Four of these join the handle of a heat press to its two closing levers, one on each side of each lever, so 4,000 a year. Take the lever's mid-plane and its knee axis as datum. The lever is 40 mm wide and ends 18 mm ahead of the knee, where a flanged bush of 14 mm outside diameter must be seated. A knob 50 mm across stands on the mid-plane, 131 mm ahead. The handle's axis is 444 mm ahead; there the two bars of a pair meet on the mid-plane and share one M6 screw. Links 24 mm wide, with inner faces 31 mm from the mid-plane, slope down forward from the knee at 20°. The operator may put 400 N on one end of the handle, which is one pair of bars.

The bar must be stiff up and down yet pass round the knob, so I bend it from flat steel standing on edge: 6 mm S355, 25 mm high. With 200 N on each bar, bending at the lever's end is 200 x 426 / 625 = 136 MPa.

Straight bars would stand 40 mm apart and hit the knob. These bow out to 94 mm between inner faces, then close in until they touch at the handle. The first bend comes 70 mm ahead of the knee, where the link has dropped below the bar.

At the knee the bar widens to a 30 mm eye with a 14 mm bush seat, countersunk 1 mm and reamed through the lever after welding. The handle hole is 6.6 mm.

The blank is laser cut and folded on the brake. The inside radius is 14 mm, which 6 mm S355 takes without cracking. One shape serves all four places.

The model, in CadQuery:

```python
"""Side bar. From the knee it bows round the knob and meets its partner at the handle."""

import math

import cadquery as cq

LEVER_TUBE = (40, 30, 2.5, 4)
BAR_W = 25
BAR_T = 6
BAR_EYE = 30
BAR_L = 444
BAR_BOW = 50
BAR_BENDS, BAR_R = (70, 108, 152, 420), 14  # ahead of the knee; inside radius for 6 mm S355
BORE = 14
FLANGE_T = 1
KNEE_W = LEVER_TUBE[0] + 2 * BAR_T


def folded(points, thickness, radius):
    """The section of a bent sheet, from the corners of its middle line."""
    points = [cq.Vector(*p) for p in points]
    runs = [(b - a).normalized() for a, b in zip(points, points[1:])]
    normals = [cq.Vector(-r.y, r.x, 0) for r in runs]
    half = thickness / 2

    def bends(offset):
        """Start, middle and end of each bend, at an offset from the middle line."""
        arcs = []
        for p, n, m in zip(points[1:], normals, normals[1:]):
            turn = math.copysign(radius + half, n.cross(m).z)
            centre = p + (n + m) * (turn / (1 + n.dot(m)))
            arcs.append([centre - k * (turn - offset) for k in (n, (n + m).normalized(), m)])
        return arcs

    first = [points[0] + normals[0] * d for d in (half, -half)]
    last = [points[-1] + normals[-1] * d for d in (half, -half)]

    s = cq.Workplane("XY").moveTo(first[0].x, first[0].y)
    for start, middle, stop in bends(half):
        s = s.lineTo(start.x, start.y).threePointArc(middle, stop)
    s = s.lineTo(last[0].x, last[0].y).lineTo(last[1].x, last[1].y)
    for start, middle, stop in reversed(bends(-half)):
        s = s.lineTo(stop.x, stop.y).threePointArc(middle, start)
    return s.lineTo(first[1].x, first[1].y).close()


root, tip, end = (LEVER_TUBE[0] + BAR_T) / 2, BAR_T / 2, BAR_L + BAR_W / 2
bar = folded(
    [(root, BAR_EYE), *[(x, -y) for x, y in zip((root, BAR_BOW, BAR_BOW, tip), BAR_BENDS)], (tip, -end)],
    BAR_T,
    BAR_R,
).extrude(BAR_EYE, both=True)

side = (
    cq.Workplane("YZ")
    .center(-end / 2, 0)
    .rect(end, BAR_W)
    .extrude(2 * BAR_BOW)
    .edges("|X and <Y")
    .fillet(3)
    .union(cq.Workplane("YZ").circle(BAR_EYE / 2).extrude(2 * BAR_BOW))
    .cut(cq.Workplane("YZ").center(-BAR_L, 0).circle(6.6 / 2).extrude(2 * BAR_BOW))
)

result = (
    bar.intersect(side)
    .copyWorkplane(cq.Workplane("YZ", origin=(KNEE_W / 2, 0, 0)))
    .pushPoints([(0, 0)])
    .cskHole(BORE, BORE + 2 * FLANGE_T, 90)
)
```
